Body of a rail-mounted base for a plug-in surge protector. All inner parts enter from below. Datum: rail centre and face, z up, mm.
- Rail 35 wide, lips 1 to 1.5; hook the lip at x -17.5.
- Plug 44.8 long, seated at z 19.4, one way round; blades 2.8 x 0.8 at x ±11.8 and ±17.9, y ±5, and at (16.3, 0).
- M3 screws at x ±37.6 and ±28.5, y 0 and ±5.2. Heads 4.1 across, tops at z 25.7 and 41.2; they rise 1.3 and must stay in. Cages 4.4 x 4.2 mustn't turn.
- 4 mm² wires enter endways, from z 13.2 and 28.7 upward.
- Foot: barbs 2.1 wide, undersides z 3.5, at x ±26.8 and ±38.4, both sides.
- Latch, 9 wide at y 3.2, leaves at +x below z 3.5.
- Board 87 x 15.2, top at z 7.6, must be held down; on it a carrier at each end seats the cages and plug contacts.
- Coding key 6 x 5.6 snaps in from above at (-1.7, -3.8), either way round, and rests at z 23.4; legs 4.2 across and 3 wide, barb tops at z 17.7.
- 50 N upward pull; 77 V.
- Within 100 x 18 x 50; four tool slides; 100,000 yearly.

One moulding in flame-retardant polyamide has to insulate, guide and hook. Since everything enters from below, one core forms the inside, screw holes included. Two end slides form the wire entries and two side slides the snap windows and side hollows.

The cage pockets are 4.55 mm wide at the mouth, which leaves 0.65 mm partitions at 5.2 mm pitch and stops the cages turning. Each screw hole narrows to 3.7 mm above the head. That shoulder lies 1.4 mm over the open screw, so the screw can make its 1.3 mm rise and still stay in.

The plug bay is 45 mm long. A middle rib at one end and two edge ribs at the other admit the plug one way only. Funnels 0.9 mm deep lead each blade into a 3.2 x 1 mm slot.

The hook reaches 1.3 mm behind the lip through a 1.6 mm slot. Eight 2.5 mm windows take the foot's barbs, and a notch 9.3 mm wide lets the latch out.

The model, in CadQuery:

```python
"""Housing."""

import cadquery as cq
from math import cos, radians, sin, tan

DRAFT = 0.5
LEAN = tan(radians(DRAFT))
WALL = 1.0
PLAY = 0.1
BLEND = 0.2
RAIL_H = 7.5
RECESS_X, CATCH_X, LIP_SLOT, LIP_MOUTH = 17.7, 16.2, 1.6, 1.8
LENGTH, WIDTH, HEIGHT = 90, 17.7, 44
TIER_IN, TIER_UP = 9.1, 15.5
TIERS = [(0, 0), (-TIER_IN, TIER_UP)]  # the upper terminals repeat the lower ones
FACE_X, SILL_Z, SLOPE_Z, STEP_Z, SLOPE = 44.5, 13, 19, HEIGHT - TIER_UP, 15
SIN, COS = sin(radians(SLOPE)), cos(radians(SLOPE))
LIP_X = FACE_X - (STEP_Z - SLOPE_Z) * SIN / COS
MARKER = [(2.5, 0, 0.4), (2.5, 1.5, 0.5), (4, 1.5, 0.5), (4.2, 0.9, 0.2), (7, 0.9, 0.2), (7.2, 1.5, 0.5), (8.7, 1.5, 0.5),
          (8.7, 0, 0.4)]  # groove for a marker strip: up the slope, depth, radius
STEP = [(FACE_X, SLOPE_Z, 2), *[(FACE_X - up * SIN - deep * COS, SLOPE_Z + up * COS - deep * SIN, r) for up, deep, r in MARKER],
        (LIP_X, STEP_Z, 0.4)]
END = [(LENGTH / 2, -1), (LENGTH / 2, SILL_Z - 0.7), (FACE_X, SILL_Z - 0.2), *STEP, (FACE_X - TIER_IN, STEP_Z),
       *[(x - TIER_IN, z + TIER_UP, r) for x, z, r in STEP]]
BAY_X, BAY_Z, GUIDE_X, GUIDE_Y, GUIDE_Z = 22.5, 15.4, 21.4, 4.7, 43
DECK_X, DECK_Y, DECK_Z, DECK_CHAMFER = 21.5, 7.6, 19.4, 1.6
BOSS_AT, BOSS, BOSS_H, BOSS_SLOT = (-1.7, -3.8), (6, 5.6), 4, (1.2, 2)
SOCKET = (4.4, 3.4)
SNAP_X, WINDOW, WINDOW_Z = (-38.4, -26.8, 26.8, 38.4), 2.5, 4.6
SIGHT_AT, SIGHT = (28.7, 13.5), (1.6, 2.5)
NICK_PITCH, NICK_Z, NICK = 3.7, 0.8, 0.5
CORE_HOLE_AT, CORE_HOLE_D, CORE_DEEP = (33.5, 34.8), 2, 5
PANEL, PANEL_DEEP = [(27.9, 38.2), (32.1, 38.2), (30.8, 43), (27.9, 43)], 0.5
TRAY_W, TRAY_STEPS = 15, [(35.5, 0.2), (40.1, 0.35)]  # start, depth; it runs out over the lip
NOTCH_Z = 3.8
HOOK = [(-25, 1), (-25, 0), (-23, 0, 1.4), (-23, -4.9), (-18.8, -5.7, 2), (-CATCH_X, -2.4, 0.5), (-CATCH_X, -LIP_MOUTH, 0.2),
        (-RECESS_X, -LIP_SLOT), (-RECESS_X, 1)]
LUG = [(RECESS_X, 0), (RECESS_X, -2, 0.8), (23.7, -2, 0.8), (23.7, 0)]
ROOM_X, ROOM_Y, ROOM_Z = LENGTH / 2 - 1.1, WIDTH / 2 - WALL, 10.2
PITCH, SCREW_X, WIRE_Z, TRAVEL = 5.2, 37.6, 13.2, 3
ROWS, TOWER_X = (-PITCH, 0, PITCH), SCREW_X - TIER_IN
MOUTH, THROAT, ACCESS_D, ACCESS_DEEP, SHOULDER_D = (4.3, 5.1), (2.7, 3.1), 4, 0.5, 3.7
BAR_T = 1
BAR_TIP = 3.4
BAR_LEG = -4
BAR_TOP = TRAVEL + BAR_T
CAGE_L = 4.4
CAGE_W = 4.2
CAGE_H = 9.5
CAGE_FLOOR = 2.6
CAGE_ROOF = CAGE_H - CAGE_FLOOR
SHANK_L = 6.7
THREAD_START = 1.6
HEAD_H = 1.8
HEAD_ROOM = CAGE_ROOF - BAR_TOP - THREAD_START + PLAY  # past open, the screw leaves its thread before its head bears
SHOULDER_Z = BAR_TOP + SHANK_L + HEAD_H + HEAD_ROOM
SEAT_BACK = BAR_LEG - BAR_T / 2
POCKET_BACK, POCKET_FRONT, POCKET_W, CHANNEL_W = SEAT_BACK - 0.15, BAR_TIP + 0.15, CAGE_W + 0.35, 2.9
POCKET_L = CAGE_L + 0.5
LEAD_IN = 1.5
TERMINALS = [(s, SCREW_X + dx, y, WIRE_Z + dz) for dx, dz in TIERS for y in ROWS for s in (1, -1)]  # 1 to 12
CONTACT_INNER, CONTACT_OUTER, CONTACT_MIDDLE, CONTACT_Y = 11.8, 17.9, 16.3, 5
SOCKETS = [(s * x, y) for x in (CONTACT_INNER, CONTACT_OUTER) for y in (-CONTACT_Y, CONTACT_Y)
           for s in (1, -1)] + [(CONTACT_MIDDLE, 0)]
FUNNEL, FUNNEL_DEEP = (5.5, 2.8), 0.9
BLADE_SLOT, DECK_T = (3.2, 1), 1.5
CHAMBER_Z, CHAMBER_MOUTH, CHAMBER_TOP = 12.9, (4.5, 3.7), (3.6, 3.5)
BOARD_T = 1.6
BOARD_Z = 6
BOARD_TOP = BOARD_Z + BOARD_T
LATCH_Y = 3.2
LATCH_W = 9


def outline(points):
    """A polygon; a third number rounds that corner."""
    wire = cq.Wire.makePolygon([cq.Vector(*p[:2]) for p in points], close=True)
    for x, y, radius in (p for p in points if len(p) == 3):
        corner = min(wire.Vertices(), key=lambda v: (v.Center() - cq.Vector(x, y)).Length)
        wire = wire.fillet2D(radius, [corner])
    return wire


def block(x0, x1, width, z0, z1, y=0):
    """A drafted block or pocket that narrows from z0 toward z1."""
    loss = 2 * abs(z1 - z0) * LEAN
    return (
        cq.Workplane("XY", origin=((x0 + x1) / 2, y, z0))
        .rect(x1 - x0, width)
        .workplane(offset=z1 - z0)
        .rect(x1 - x0 - loss, width - loss)
        .loft(ruled=True)
    )


def copies(part, places):
    """The same part at several places."""
    return cq.Compound.makeCompound([part.val().moved(place) for place in places])


def terminal_pocket():
    """Room for a seat, and above a lead-in for the cage and screw"""
    mouth = ROOM_Z - WIRE_Z
    loss = 2 * (BAR_TOP - mouth) * LEAN
    width = POCKET_W - loss
    guide_w, guide_z = width - 2 * LEAD_IN * LEAN, BAR_TOP + LEAD_IN
    lead_in = (
        cq.Workplane("XY", origin=(0, 0, BAR_TOP))
        .moveTo((POCKET_BACK + POCKET_FRONT) / 2, 0)
        .rect(POCKET_FRONT - POCKET_BACK - loss, width)
        .workplane(offset=LEAD_IN)
        .rect(POCKET_L, guide_w)
        .loft(ruled=True)
    )
    shoulder = (
        cq.Workplane("XY", origin=(0, 0, SHOULDER_Z))
        .circle(SHOULDER_D / 2)
        .extrude(STEP_Z - WIRE_Z - SHOULDER_Z)
    )
    return (
        block(POCKET_BACK, POCKET_FRONT, POCKET_W, mouth, BAR_TOP)
        .union(lead_in)
        .union(block(-POCKET_L / 2, POCKET_L / 2, guide_w, guide_z, SHOULDER_Z))
        .union(block(POCKET_BACK, 0, CHANNEL_W, mouth, SHOULDER_Z - 0.3))  # the thick walls behind and in front are cored
        .union(block(0, POCKET_L / 2 + 0.6, CHANNEL_W, mouth, SLOPE_Z + 2 - WIRE_Z))
        .union(shoulder)
    )


def housing_room():
    """The inside of the housing, open below"""
    spread = RAIL_H * LEAN
    room = (
        block(TOWER_X + POCKET_BACK - 0.15, TOWER_X + POCKET_FRONT + 0.15, 2 * ROOM_Y - 0.3, ROOM_Z, ROOM_Z + TIER_UP)  # shaft of the tower
        .mirror("YZ", union=True)
        .union(block(-ROOM_X - spread, ROOM_X + spread, 2 * (ROOM_Y + spread), -RAIL_H, ROOM_Z))  # down between the hooks
        .union(block(-TOWER_X, TOWER_X, 2 * ROOM_Y - 0.3, ROOM_Z, BAY_Z - WALL))
        .union(block(DECK_CHAMFER - DECK_X, DECK_X - DECK_CHAMFER, 2 * (DECK_Y - WALL), BAY_Z - WALL, DECK_Z - DECK_T))
        .union(copies(terminal_pocket(), terminal_places()))
    )
    for y in (-ROOM_Y, ROOM_Y):  # ribs that hold the board down
        room = room.cut(block(-0.45, 0.45, 2.2, BAY_Z - WALL, BOARD_TOP + PLAY, y))
    for x, y in SOCKETS:  # a chamber for each plug contact
        room = room.cut(block(x - 3.2, x + 3.2, CHAMBER_MOUTH[1] + 2 * WALL, DECK_Z - DECK_T, CHAMBER_Z, y))
    mouth = cq.Sketch().rect(*CHAMBER_MOUTH).vertices().fillet(0.4)
    top = cq.Sketch().rect(*CHAMBER_TOP).vertices().fillet(0.4)
    chamber = (
        cq.Workplane("XY", origin=(0, 0, CHAMBER_Z))
        .placeSketch(mouth, top.moved(cq.Location(cq.Vector(0, 0, DECK_Z - DECK_T - CHAMBER_Z))))
        .loft(ruled=True)
    )
    return room.union(copies(chamber, [cq.Location(cq.Vector(x, y, 0)) for x, y in SOCKETS]))


def step_trays():
    """The shallow tray round the lower screw holes, at both ends."""
    trays = cq.Workplane("XY")
    for x, deep in TRAY_STEPS:
        spread = (FACE_X - x) * LEAN
        tray = (
            cq.Workplane("YZ", origin=(x, 0, STEP_Z))
            .rect(TRAY_W, 2 * deep)
            .workplane(offset=FACE_X - x)
            .rect(TRAY_W + 2 * spread, 2 * (deep + spread))
            .loft(ruled=True)
        )
        trays = trays.union(tray) if trays.objects else tray
    return trays.mirror("YZ", union=True)


def terminal_places():
    """Terminals 1 to 12: on the screw's axis at the open cage's floor, x toward the wire entry."""
    return [cq.Location(cq.Vector(s * x, y, z), cq.Vector(0, 0, 1), 90 - 90 * s) for s, x, y, z in TERMINALS]


# stepped ends
middle = outline([*END, *[(-x, *rest) for x, *rest in reversed(END)]])
side = middle.offset2D(-WIDTH / 2 * LEAN, "intersection")[0].moved(cq.Location(cq.Vector(0, 0, WIDTH / 2)))
housing = (
    cq.Workplane(obj=cq.Solid.makeLoft([middle, side], True))
    .rotate((0, 0, 0), (1, 0, 0), 90)
    .mirror("XZ", union=True)
    .intersect(cq.Workplane("XY").box(LENGTH + 2, WIDTH + 2, HEIGHT + 1, centered=(True, True, False)))
)

# fixed rail hook, and the lug at the other lip
for points in (HOOK, LUG):
    housing = housing.union(
        cq.Workplane("XZ", origin=(0, WIDTH / 2, 0)).placeSketch(cq.Sketch().face(outline(points))).extrude(WIDTH)
    )

# plug bay: one middle guide at -x, two edge guides at +x
bay_spread = (HEIGHT + 1 - BAY_Z) * LEAN
bay = block(-BAY_X - bay_spread, BAY_X + bay_spread, WIDTH + 2 + 2 * bay_spread, HEIGHT + 1, BAY_Z)
for x, y in ((-BAY_X, 0), (BAY_X, -WIDTH / 2 - 1), (BAY_X, WIDTH / 2 + 1)):
    bay = bay.cut(block(x - (BAY_X - GUIDE_X), x + (BAY_X - GUIDE_X), 2 * GUIDE_Y, BAY_Z, HEIGHT + 1, y))
housing = housing.cut(bay)

# the guides end under a lead-in
guide_end = [(BAY_X + 0.3, GUIDE_Z), (BAY_X + 0.3, HEIGHT - 0.3), (BAY_X + 1.6, HEIGHT + 1)]
housing = housing.cut(
    cq.Workplane("XZ", origin=(0, WIDTH, 0))
    .polyline([*guide_end, *[(-x, z) for x, z in reversed(guide_end)]])
    .close()
    .extrude(2 * WIDTH)
)

deck = (
    cq.Workplane("XY", origin=(0, 0, BAY_Z))
    .placeSketch(cq.Sketch().rect(2 * DECK_X, 2 * DECK_Y).vertices().chamfer(DECK_CHAMFER))
    .extrude(DECK_Z - BAY_Z, taper=DRAFT)
    .faces(">Z")
    .edges("|X")
    .fillet(BLEND)
)
boss = (  # coding boss
    cq.Workplane("XY", origin=(*BOSS_AT, DECK_Z))
    .placeSketch(cq.Sketch().rect(*BOSS).vertices().fillet(0.5))
    .extrude(BOSS_H, taper=DRAFT)
)
housing = (
    housing.union(deck)
    .union(boss)
    .cut(block(BOSS_AT[0] - SOCKET[0] / 2, BOSS_AT[0] + SOCKET[0] / 2, SOCKET[1], DECK_Z + BOSS_H, DECK_Z - DECK_T, BOSS_AT[1]))
    # slotted front and back: the key goes in either way round, for two codes
    .cut(cq.Workplane("XY", origin=(*BOSS_AT, DECK_Z + BOSS_H)).box(BOSS_SLOT[0], BOSS[1], 2 * BOSS_SLOT[1]))
    .cut(housing_room())
    .cut(step_trays())
)

funnel = (  # blade entries
    cq.Workplane("XY")
    .rect(*FUNNEL)
    .workplane(offset=-FUNNEL_DEEP)
    .rect(*BLADE_SLOT)
    .workplane(offset=FUNNEL_DEEP - DECK_T)
    .rect(*BLADE_SLOT)
    .loft(ruled=True)
)
housing = housing.cut(copies(funnel, [cq.Location(cq.Vector(x, y, DECK_Z)) for x, y in SOCKETS]))

entry_x = FACE_X - SCREW_X + PLAY
entry = (  # wire entries
    cq.Workplane("YZ", origin=(entry_x, 0, 0))
    .moveTo(0, MOUTH[1] / 2 + SILL_Z - WIRE_Z)
    .rect(*MOUTH)
    .workplane(offset=BAR_TIP - entry_x)
    .moveTo(0, THROAT[1] / 2)
    .rect(*THROAT)
    .loft(ruled=True)
)
housing = housing.cut(copies(entry, terminal_places()))

# hollows that both sides and both ends share
panel = (
    cq.Workplane("XZ", origin=(0, -WIDTH / 2, 0))
    .placeSketch(cq.Sketch().face(outline([(x, z, 0.3) for x, z in PANEL])))
    .extrude(-PANEL_DEEP)
)
core_hole = (
    cq.Workplane("XZ", origin=(CORE_HOLE_AT[0], -WIDTH / 2, CORE_HOLE_AT[1]))
    .circle(CORE_HOLE_D / 2)
    .workplane(offset=-CORE_DEEP)
    .circle(CORE_HOLE_D / 2 - CORE_DEEP * LEAN)
    .loft(ruled=True)
)
flare = cq.Workplane(obj=cq.Solid.makeCone(SHOULDER_D / 2, ACCESS_D / 2, ACCESS_DEEP + PLAY))
hollows = (
    panel.union(core_hole)
    .mirror("XZ", union=True)
    .union(copies(flare, [cq.Location(cq.Vector(TOWER_X, y, HEIGHT - ACCESS_DEEP)) for y in ROWS]))  # the lower holes have no flare
    .mirror("YZ", union=True)
)
housing = housing.cut(hollows)

windows = (  # snap windows
    cq.Workplane("XZ", origin=(0, WIDTH, WINDOW_Z))
    .pushPoints([(x, 0) for x in SNAP_X])
    .rect(WINDOW, WINDOW)
    .extrude(2 * WIDTH)
    .edges("|Y")
    .fillet(0.2)
)
sight = (  # the carrier shows in this window
    cq.Workplane("XZ", origin=(SIGHT_AT[0], -WIDTH / 2, SIGHT_AT[1]))
    .rect(*SIGHT)
    .extrude(-2 * WALL)
    .edges("|Y")
    .fillet(0.2)
)
nicks = (  # nicks along the lower edge
    cq.Workplane("XZ", origin=(0, -WIDTH / 2, NICK_Z))
    .rarray(NICK_PITCH, 1, 4, 1)
    .rect(NICK, NICK)
    .extrude(-NICK / 2)
)
housing = (
    housing.cut(windows)
    .cut(sight)
    .cut(nicks)
    .cut(block(ROOM_X - 1, LENGTH / 2 + 1, LATCH_W + 0.3, 0, NOTCH_Z, LATCH_Y))  # the latch comes out here
)

result = housing
```
